Two small brushes at the front of a floor robot sweep dirt in from walls and corners. This is the body that holds the bristles and turns with the drive.

- Heights are above the floor, on the brush's upright axis.
- Drive: a six-sided post, 6.8 mm across flats, points down from a shoulder at 18 mm to 13.4 mm. It has a groove 0.5 mm deep round it at 15.4 mm.
- The user pulls the brush off and pushes it on by hand, without tools.
- Above it the robot's belly has a dish: radius 15 mm at height 19 mm, widening to 25.5 mm at height 12 mm.
- Bristles: bundles of nylon filament, 3.2 mm thick, which must lie on the floor at their tips and reach 83 mm from the axis.
- 160 rpm; 0.035 N m in use, 0.16 N m when jammed.
- The bristles strike chair legs and skirting all day; the robot's body keeps furniture at least 35 mm from the axis.
- 200,000 a year.

Because it has to snap on by hand, and its bristles are knocked all day, I make the hub of soft TPE. The same softness lets a moulded bead be stripped off its core. The bead sits in the post's groove at 15.4 mm and holds the brush without a screw or clip.

The six-sided socket is 6.85 mm across flats, an easy push fit. The body is 24 mm across and 8 mm high, and clears the dish by 1 mm.

Three arms carry one bundle each. They slope down by 17 degrees, so a bundle starts under the dish and leaves its arm about 8 mm above the floor, already heading for it. The arms end at 27 mm radius, so only bristle meets the furniture.

The hub is moulded round the bundles, which are held over nearly 15 mm of their length, so there is no gluing or stapling. A six-sided hollow underneath leaves a floor of 1.2 mm below the post.

The part in OpenSCAD (millimetres):

```openscad
// Brush hub.

$fn = 96;
eps = 0.01;

DRAFT = 1.0;
BRUSH_HUB_R = 12;
BRUSH_HUB_Z = [10, 18];
BRUSH_SLOPE = 17;
BRUSH_ARM_R = 27;
BRUSH_ROOT_Z = 15.5;
TUFT_D = 3.2;
BRUSH_HEX = 6.8;
BRUSH_BEAD_Z = 15.4;
BRUSH_BEAD = 0.5;  // the hub's bead snaps so deep into a groove of the post

BRUSH_POST_END = BRUSH_HUB_Z[0] + 3.4;
BRUSH_HOLLOW_Z = BRUSH_HUB_Z[0] + 2.2;

ARM_LENGTH = (BRUSH_ARM_R - BRUSH_HUB_R + 2) / cos(BRUSH_SLOPE);

low = BRUSH_HUB_Z[0];
high = BRUSH_HUB_Z[1];

// A hexagonal prism, or a frustum if its width across flats changes to tip_across.
module hexagon(across, height, tip_across) {
    cylinder(h = height, r1 = across / sqrt(3), r2 = tip_across / sqrt(3), $fn = 6);
}

// The ring between the groove of the post and the corners of its hexagon.
module brush_bead(play = 0) {
    z = BRUSH_BEAD_Z;
    r = BRUSH_HEX / 2 - BRUSH_BEAD + play;
    rotate_extrude()
        polygon([[r, z - 0.2], [r + 1.3, z - 1], [r + 1.3, z + 1.2], [r, z + 0.2]]);
}

// Along x lies an arm of the hub, sloping to the floor.
module tuft_place(k) {
    rotate([0, 0, 120 * k])
        translate([BRUSH_HUB_R - 2, 0, BRUSH_ROOT_Z - 2.5])
            rotate([0, BRUSH_SLOPE, 0])
                children();
}

// A bar along x with rounded edges, narrowing by the draft.
module arm(width = 6.4, height = 5.4, r = 1.6) {
    length = ARM_LENGTH + 3;
    translate([-1, 0, 0])
        rotate([90, 0, 90])
            hull()
                for (x = [-1, 1], y = [-1, 1])
                    translate([x * (width / 2 - r), y * (height / 2 - r), 0])
                        cylinder(h = length, r1 = r, r2 = r - length * tan(DRAFT));
}

difference() {
    union() {
        rotate_extrude()
            polygon([
                [0, low],
                [BRUSH_HUB_R - 1.5, low],
                [BRUSH_HUB_R, low + 2.4],
                [BRUSH_HUB_R - 0.2, high],
                [0, high]
            ]);
        intersection() {
            for (k = [0:2])
                tuft_place(k) arm();
            cylinder(h = high, r = BRUSH_ARM_R, $fn = 192);
        }
    }

    // Hollow in the underside
    translate([0, 0, low - 3])
        rotate([0, 0, 30])
            hexagon(14, BRUSH_HOLLOW_Z - low + 3,
                    14 - 2 * (BRUSH_HOLLOW_Z - low + 3) * tan(3));

    // Socket for the post, with the snap bead left standing
    difference() {
        translate([0, 0, BRUSH_POST_END])
            hexagon(BRUSH_HEX + 0.05, high - BRUSH_POST_END + eps, BRUSH_HEX + 0.05);
        brush_bead(0.03);
    }

    for (y = [-5.8, 5.8])
        translate([0, y, low - eps])
            cylinder(h = high - low + 2 * eps, d = 1.5);

    // Tuft holes
    for (k = [0:2])
        tuft_place(k)
            translate([3, 0, 0])
                rotate([90, 0, 90])
                    cylinder(h = ARM_LENGTH - 1 + eps, d = TUFT_D);
}
```
